A soft TPU cover wraps the calf of a prosthetic leg and is slit down the back, so that it can be opened for service. Two fasteners hold the slit shut; design one that serves both places.

Zero is the flat seat on the cover's outside, with the slit running through its middle. The seat is 32 mm across the slit and 13 mm along it. At the lower place only its middle 16 mm or so are flat: further out the cover curves away, and 15.5 mm from the slit it lies 1.2 mm below the seat's plane. The cover is 3 mm thick there, with a 5.3 mm hole 8 mm to each side of the slit. Behind the seat 6 mm are free.

It must go in by hand, come out again for service, and stay put when kneeling presses the cover in. It shows, and trousers rub over it. Sweat and rain. 600 a year.

The fastener bridges the slit and buttons into both edges. I sinter it in PA12, since the barbs' undercuts then cost nothing and no mould is needed.

The plate is 31 x 12 mm with round ends, so it drops into the seat with 0.5 mm of room all round. It is 2.2 mm thick, and its outer edge is rounded to 1.2 mm to let trousers slide over it. At the lower place this isn't enough by itself: on the curving cover the plate's ends would stand up to 1.2 mm clear, and trousers could catch under them. A plate only as long as the flat middle would end at the pegs' centres and leave the holes half open. So I'm asking the cover's designer to build the lower seat up flat over its full 32 x 13 mm, which adds up to 1.5 mm at its ends, and to slope the rim of the build-up off into the cover. The plate's flat underside then rests on the cover right to its ends, at both places.

Two 5 mm pegs stand 16 mm apart. Each ends in a barb 6.6 mm across, 1.3 mm wider than the hole. The soft cover stretches over it, so the peg itself needn't flex. The barb's tip tapers to 4.2 mm for an easy start.

Under the plate the neck is 2.9 mm long against 3 mm of cover, which holds it without rattle. The tips reach 4.7 mm deep, within the 6 mm available.

The part in CadQuery (millimetres):

```python
"""Closure."""

import cadquery as cq

SIDES = (1, -1)
CLOSURE_WIDE, CLOSURE_HIGH, CLOSURE_GRIP, PEG_D, PEG_Y = 31, 12, 3, 5, 8

r, neck = PEG_D / 2, 0.1 - CLOSURE_GRIP
peg = (
    cq.Workplane("XZ")
    .polyline([(0, 0), (0, neck - 1.8), (r - 0.4, neck - 1.8), (r + 0.8, neck - 0.8), (r + 0.8, neck), (r, neck), (r, 0)])
    .close()
    .revolve(360, (0, 0, 0), (0, 1, 0))
)
closure = (
    cq.Workplane("XY")
    .box(CLOSURE_HIGH, CLOSURE_WIDE, 2.2, centered=(True, True, False))
    .edges("|Z")
    .fillet(5.9)
    .faces(">Z")
    .edges()
    .fillet(1.2)
)
for s in SIDES:
    closure = closure.union(peg.translate((0, s * PEG_Y, 0)))

result = closure
```
